- Holds a small quadcopter's cell and charging board; slides in from the tail and is released by a thumb from below.
- Datum: craft centre at ground level; y to the tail, z up.
- Craft: rails at z 14.5, side guides at x ±11.25, roof rail at z 25.65, nose stop at y -16.3.
- Tail wall: y 31.1 to 32, top at z 13.6 between x ±6.7 and ±8.3; open between x ±6.7 for the thumb.
- Cell: 20 × 42 × 8, y -10.7 to 31.3, top at z 24.7, on foam.
- Board: 20.4 × 9.2 × 0.8, front face y -12.7. Connector 6.4 × 4 at the nose, z 22; USB socket 2.5 × 7.5 facing +x at y -13.95, z 19.9.
- Lid: 0.8 thick, with barbs 3 long and 0.45 deep each side at y -8.5, 10.5 and 29.5, tops at z 24.6. Its post stops the release at z 15.8, y 31.4.
- 200,000 a year, swapped often.

The release bends at every battery change, so the tray is moulded in polypropylene, which stands repeated bending, and the latch is part of it.

A tongue 1.5 mm thick runs back from y 19 under the cell and slopes away from it. Two ears on it hang 0.8 mm below the top of the tail wall. Pushing the ribbed pad up by 6° lifts them 11.7 × tan 6° = 1.2 mm, which clears the wall. Then the tongue meets the lid's post, before it can press on the cell.

The walls are 0.7 mm to save mass. The tray is 22.2 mm wide, 0.15 mm clear of each guide, and its lower front edge is bevelled to ride onto the rails.

Windows in the side walls take the lid's barbs and the USB plug; they cost the mould a slide on each side. Ribs between cell and board take the push of the connector.

CAD program (CadQuery, mm):

```python
"""Battery tray."""

import math
import cadquery as cq

WALL = 0.9
DRAFT = 0.7  # degrees
GAP = 0.1
TAIL = 32
HIP_LOW = 3.1
WAIST = 13
FLOOR = 13.6  # underside of the battery bay's floor
BAY = FLOOR + WALL
SILL = 13.6
PACK_X = 11.1
PACK_Y = (-16.3, 33.5)
PACK_Z = (BAY + GAP, 25.5)
PACK_WALL = 0.7
LID_T = 0.8
PACK_FLOOR, LID_Z = PACK_Z[0] + PACK_WALL, PACK_Z[1] - LID_T
LID_BARBS, LID_BARB = (-8.5, 10.5, 29.5), (3, 0.45, 0.6)  # y of each pair; length, depth, height
PAD_X, PAD_Y, GRIP_RIBS = 6.4, (23.6, 31.6), (25.4, 27.2, 29)
LATCH_Y = (19, 32.2)
LATCH_T = 1.5
LATCH_TOP = 14.4
LATCH_RIB = 0.45
EAR_X, EAR_H, EAR_PLAY = 7.9, 0.8, 0.4
PLUG = (6.4, 3.6, 4)
PLUG_Z = 22
USB = (5, 7.5, 2.5)
LEAD_IN = 30
BOARD_T = 0.8
CHARGE_BOARD = (20.4, 9.2)
CHARGE_Y = PACK_Y[0] + PLUG[1] + BOARD_T
CHARGE_Z = PACK_FLOOR + CHARGE_BOARD[1] / 2


def upright(x, y0, y1, r, root, tip, draft=DRAFT, corners=None):
    """A rounded rectangle drawn from the height root to the height tip, narrowing by its draft."""
    plan = cq.Sketch().rect(2 * x, y1 - y0).vertices(corners).fillet(r)
    return cq.Workplane("XY", origin=(0, (y0 + y1) / 2, root)).placeSketch(plan).extrude(tip - root, taper=draft)


def rib(x0, x1, y0, y1, root, tip, draft=0):
    return (
        cq.Workplane("XY", origin=((x0 + x1) / 2, (y0 + y1) / 2, root))
        .rect(x1 - x0, y1 - y0)
        .extrude(tip - root, taper=draft)
    )


def across(points, x0, x1):
    """A side outline (y, z) drawn along x."""
    return cq.Workplane("YZ", origin=(x0, 0, 0)).polyline(points).close().extrude(x1 - x0)


def ramp(rise):
    """The length of a lead-in."""
    return rise / math.tan(math.radians(LEAD_IN))


def pack_room():
    return upright(PACK_X - PACK_WALL, PACK_Y[0] + PACK_WALL, PACK_Y[1] - PACK_WALL, 1 - PACK_WALL, PACK_Z[1], PACK_FLOOR, 0.55)


def latch_opening():
    return rib(-EAR_X - 0.7, EAR_X + 0.7, LATCH_Y[0], PACK_Y[1] - PACK_WALL - 0.15, LATCH_TOP, PACK_FLOOR + GAP)


def pad_room():
    return upright(
        PAD_X - PACK_WALL, PAD_Y[0] + PACK_WALL, PAD_Y[1] - PACK_WALL, 4.6 - PACK_WALL,
        LATCH_TOP + GAP, HIP_LOW + 0.3 + PACK_WALL, corners="<Y",
    )


def socket_notch():
    x, low, rim = PLUG[0] / 2 + GAP, PLUG_Z - PLUG[2] / 2 - GAP, PACK_Z[1]
    wide = x + (rim - low) * math.tan(math.radians(DRAFT))
    return (
        cq.Workplane("XZ", origin=(0, PACK_Y[0] + 1, 0))
        .polyline([(-x, low), (x, low), (wide, rim), (-wide, rim)])
        .close()
        .extrude(2)
    )


def pack_windows():
    """Windows in the side walls for the lid's barbs and for the charging plug."""
    (length, _, high), y = LID_BARB, CHARGE_Y - BOARD_T - USB[2] / 2
    low, top = LID_Z - high - 0.4, LID_Z - 0.08
    catches = (
        cq.Workplane("XY", origin=(0, 0, low))
        .pushPoints([(0, at) for at in LID_BARBS])
        .rect(2 * (PACK_X + 1), length + 0.4)
        .extrude(top - low)
    )
    plug = rib(PACK_X - 1, PACK_X + 1, y - USB[2] / 2, y + USB[2] / 2, CHARGE_Z - USB[1] / 2, CHARGE_Z + USB[1] / 2)
    return catches.union(plug)


def make_battery_tray():
    (low, rim), (root, end), wall = PACK_Z, LATCH_Y, PACK_X - PACK_WALL / 2
    ear, under = TAIL - WALL - EAR_PLAY, LATCH_TOP - LATCH_T
    heel = [(root - 4, low), (root - 1.5, PACK_FLOOR - LATCH_T), (root, PACK_FLOOR - LATCH_T), (root, low)]
    tongue = [heel[2], (PAD_Y[0], under), (end, under), (end, LATCH_TOP), (PAD_Y[0], LATCH_TOP), (root, PACK_FLOOR)]

    tray = (
        upright(PACK_X, *PACK_Y, 1, rim, low, 0.55)
        .cut(pack_room())
        .cut(latch_opening())
        .cut(socket_notch())
        .cut(pack_windows())
        .cut(across([(PACK_Y[0], low), (PACK_Y[0], low + 0.5), (PACK_Y[0] + ramp(0.5), low)], -WAIST, WAIST))
    )

    # Latch: a tongue tied to the side walls at its root, the thumb pad, and two ears that catch behind the chassis's sill
    tray = (
        tray.union(across(heel, -EAR_X, EAR_X))
        .union(across(tongue, -PAD_X, PAD_X))
        .union(rib(-wall, wall, root - 2.8, root, PACK_FLOOR - GAP, PACK_FLOOR + LATCH_RIB, 15))
        .union(upright(PAD_X, *PAD_Y, 4.6, under, HIP_LOW + 0.3, corners="<Y"))
        .cut(pad_room())
    )
    for y in GRIP_RIBS:
        grip = [(y - 0.6, HIP_LOW + 0.4), (y - 0.3, HIP_LOW - 0.3), (y + 0.3, HIP_LOW - 0.3), (y + 0.6, HIP_LOW + 0.4)]
        tray = tray.union(across(grip, -4, 4))
    catch = across(
        [(ear - 2.7, LATCH_TOP), (ear - 2.7, SILL + 0.3), (ear - 0.7, SILL - EAR_H), (ear, SILL - EAR_H), (ear, LATCH_TOP)],
        PAD_X - 0.2, EAR_X,
    )
    tray = tray.union(catch).union(catch.mirror("YZ"))

    # Ribs between the charging board and the cell, and a low one ahead of the board
    stop = rib(wall - 2.5, wall, CHARGE_Y + 0.02, CHARGE_Y + 0.9, PACK_FLOOR - GAP, LID_Z - 1, 0.55)
    tray = tray.union(stop).union(stop.mirror("YZ"))
    return tray.union(
        rib(-wall, PLUG[0] / 2, CHARGE_Y - BOARD_T - 0.75, CHARGE_Y - BOARD_T - 0.05, PACK_FLOOR - GAP, PACK_FLOOR + 0.5)
    )


result = make_battery_tray()
```
